Each arm of a small quadcopter ends in a motor and stands on a leg. Two of these plates, one on each side of the arm, form that leg. Datum: x outward from the aircraft's centre, z up from the ground.

- Arm: 18 mm wide, z = 88.5 to 92.5. Its tabs stick out sideways at x = 142 to 149 and 194 to 202.
- The arm widens to 29 mm between x = 162 and 188, under a motor 27.5 mm across at x = 175.
- Propeller blades sweep above z = 111.5.
- A cross web 1.5 mm thick rises from (201.5, 18), leaning 4° outward. Its tabs, 8 mm long, are centred 23.5 and 57.5 mm up it.
- M3 spacers join the pair at (204, 102), (186.5, 67), (195.5, 13) and (137.5, 95.5).
- A hard landing puts 55 N on each leg, shared by two plates.
- 40,000 a year; wet grass and tarmac.

The plate has to hold the arm at two places, yet the widened motor seat lies between them. So it dips under the seat as a cradle, at least 8 mm below the arm, and rises again on both sides. Its top edge stops at z = 108, clear of the blades.

The foot is 12 mm wide and centred at x = 197.5, almost straight under the outer tab. The landing load therefore runs down the plate: 27.5 N on 10.4 × 1.5 mm beside the lowest hole is about 2 MPa. Phenolic laminate 1.5 mm thick carries that easily, is light and doesn't rust.

The outline is routed from sheet. Slots have 0.15 mm of play around the tabs. A 2.2 mm hole drilled in each corner of the arm's slots lets the square tabs seat. The web's slots keep round ends, on which the tab's corners bear.

The model, in build123d:

```python
"""Side plate, drawn lying flat: x is the brief's x, y is the brief's z, and the thickness runs along z."""

from build123d import *

M3_CLEAR = 3.2
ARM_Z = 88.5
ARM_T = 4
ARM_END = 202
ARM_TOP = ARM_Z + ARM_T
TABS = [(142, 149), (194, ARM_END)]
RELIEF_D, RELIEF_SHIFT = 2.2, 0.65  # a drilled relief in each corner where two plates cross
SIDE_T, SLOT_PLAY = 1.5, 0.15
SIDE_OUTLINE = [(132, 98, 3), (141, 72.5, 3), (188.5, 58, 3), (191.5, 0, 4.5), (203.5, 0, 4.5), (211, 108, 4), (190.5, 108, 4), (190, 75.5, 4), (155.5, 80.5, 4), (151, 101, 4), (135.5, 101.5, 3)]
SLOT_RELIEFS = [(x + sx * (RELIEF_SHIFT - SLOT_PLAY), z + sz * (RELIEF_SHIFT - SLOT_PLAY)) for tab in TABS for x, sx in zip(tab, (1, -1)) for z, sz in ((ARM_Z, 1), (ARM_TOP, -1))]
SPACERS = [(204, 102), (186.5, 67), (195.5, 13), (137.5, 95.5)]
WEB_FOOT = (201.5, 18)
WEB_LEAN = 4
WEB_T = 1.5
WEB_TABS, WEB_TAB_L = (23.5, 57.5), 8


def rounded(corners, radius=None):
    """A face through corners (x, y) with one radius, or (x, y, radius)."""
    with BuildSketch(mode=Mode.PRIVATE) as sketch:
        Polygon(*[c[:2] for c in corners], align=None)
        for x, y, *own in corners:
            if r := own[0] if own else radius:
                fillet(sketch.vertices().sort_by_distance((x, y, 0))[0], r)
    return sketch.sketch


def side_profile():
    """The side plate, before the corners of its slots are relieved."""
    with BuildSketch(mode=Mode.PRIVATE) as profile:
        add(rounded(SIDE_OUTLINE))
        for a, b in TABS:
            with Locations(((a + b) / 2, ARM_Z + ARM_T / 2)):
                Rectangle(b - a + 2 * SLOT_PLAY, ARM_T + 2 * SLOT_PLAY, mode=Mode.SUBTRACT)
        with Locations(Pos(*WEB_FOOT) * Rot(0, 0, 90 - WEB_LEAN)), Locations(*[(x, 0) for x in WEB_TABS]):
            SlotCenterToCenter(WEB_TAB_L - 0.7, WEB_T + 2 * SLOT_PLAY, mode=Mode.SUBTRACT)  # the tab's corners bear on the round ends
        with Locations(*SPACERS):
            Circle(M3_CLEAR / 2, mode=Mode.SUBTRACT)
    return profile.sketch


profile = side_profile()
with BuildPart() as plate:
    with BuildSketch():
        add(profile)
        with Locations(*SLOT_RELIEFS):
            Circle(RELIEF_D / 2, mode=Mode.SUBTRACT)
    extrude(amount=SIDE_T)

result = plate.part
```
